A toy's microphone shares its plastic case with a loudspeaker, and must hear the room rather than the case's rattle. The microphone is a round capsule, 6 mm across and 2.7 mm high, with two soldered leads 2.2 mm apart on its back.

It goes into a round pocket in the case, 8 mm wide at the floor, 8.08 mm at the mouth and 4.7 mm deep. A 1.5 mm sound port opens in the middle of the floor. What is needed is a mount that holds the capsule there without glue or screws, seals it round the port and keeps it off the hard plastic. It is pushed in by hand, capsule and all, and then has to survive drops. Volume is 20,000 a year.

Silicone is soft enough to damp the case's vibration, and it stretches over the capsule without tools. The boot is a sleeve as long as the pocket is deep, 4.7 mm.

Its bore is 5.5 mm, so the 6 mm capsule stretches it by 9%. The outside is 8.2 mm. Between capsule and pocket only 1 mm is left for a wall moulded at 1.35 mm, so the rubber is squeezed by a quarter. That squeeze both holds and seals.

A lip 1 mm thick at each end narrows to 4.6 mm and keeps the capsule from sliding out or touching the floor. The lips flare to 5.6 mm outward, which helps the capsule in and leaves the leads free. A 0.4 mm chamfer on the leading edge starts the boot in its pocket. It is pressed in a shut mould and stripped off its pin, which the stretch allows despite the lips.

The part in FreeCAD (millimetres):

```python
"""Microphone boot."""

import FreeCAD as App
import Part
from FreeCAD import Vector

MIC_POCKET_D = 8
MIC_POCKET_H = 4.7
BOOT_LIP, BOOT_HOLE_D, BOOT_MOUTH_D, BOOT_STRETCH, BOOT_SQUEEZE = 1, 4.6, 5.6, 0.5, 0.2  # stretched 9% over the capsule, its wall squeezed by a quarter
ELECTRET_MIC_D = 6  # diameter of the can


def boot_bore():
    """A lip at each end keeps the capsule in, and flares as a lead-in."""
    top = Part.makeCone(BOOT_MOUTH_D / 2, BOOT_HOLE_D / 2, BOOT_LIP, Vector(0, 0, 0), Vector(0, 0, -1))
    capsule = Part.makeCylinder((ELECTRET_MIC_D - BOOT_STRETCH) / 2, MIC_POCKET_H - 2 * BOOT_LIP,
                                Vector(0, 0, BOOT_LIP - MIC_POCKET_H))
    bottom = Part.makeCone(BOOT_MOUTH_D / 2, BOOT_HOLE_D / 2, BOOT_LIP, Vector(0, 0, -MIC_POCKET_H))
    return capsule.multiFuse([top, bottom])


boot = Part.makeCylinder((MIC_POCKET_D + BOOT_SQUEEZE) / 2, MIC_POCKET_H, Vector(0, 0, -MIC_POCKET_H))
boot = boot.makeChamfer(0.4, [e for e in boot.Edges if e.CenterOfMass.z > -0.01])
boot = boot.cut(boot_bore())

result = boot
Part.show(result)
```
